When a flooded thruster runs in reverse, its propeller pushes back with 40 N at 3,600 rpm. We need the ring that passes this push to the front bearing.

It sits on a 4.94 mm shaft seat, against a shoulder where the shaft grows to 5.94 mm. The propeller's hub, 12.6 mm across at its end, starts 5 mm ahead of that shoulder. A nut clamps hub, ring and shoulder together, so the ring turns with the shaft. Behind it, with 0.3 mm of play, is the flange of a polymer bush: 12 mm outside, 6 mm bore, three water grooves 1 mm wide. Sea water and some fine sand are the only lubricant. 800 a year.

This ring is a spacer on one face and a thrust bearing on the other. It is turned from 316 bar and passivated, because the running face is always wet and would wear through a coating.

Length and bore follow the shaft: 5 mm, with the bore reamed to 5 mm so that it slides on and runs true. The outside is free. I make it 13 mm with 0.5 mm chamfers, which leaves a flat face of 12 mm, the same as the bush's flange. The whole flange then carries, and no sharp edge cuts into the polymer.

The contact is about 76 mm² after the grooves, so 40 N gives 0.5 MPa. The outside also lies nearly flush with the hub, which leaves no step in the water's way.

The part in FreeCAD (millimetres):

```python
"""Shaft collar. Z runs forward along the shaft, with 0 at the mouth of the thruster's duct: the shoulder is at z = -36, the propeller's hub starts at z = -31."""

import FreeCAD as App
import Part
from FreeCAD import Vector

HUB_D = 13
HUB_BACK = -31
COLLAR_BACK = HUB_BACK - 5
SEAT_D = 5


def rod(d, z0, z1, at=(0, 0)):
    return Part.makeCylinder(d / 2, abs(z1 - z0), Vector(*at, min(z0, z1)))


RIM = 0.5

collar = rod(HUB_D, HUB_BACK, COLLAR_BACK)
rims = [e for e in collar.Edges if isinstance(e.Curve, Part.Circle)]
collar = collar.makeChamfer(RIM, rims)
collar = collar.cut(rod(SEAT_D, HUB_BACK, COLLAR_BACK))

result = collar
Part.show(result)
```
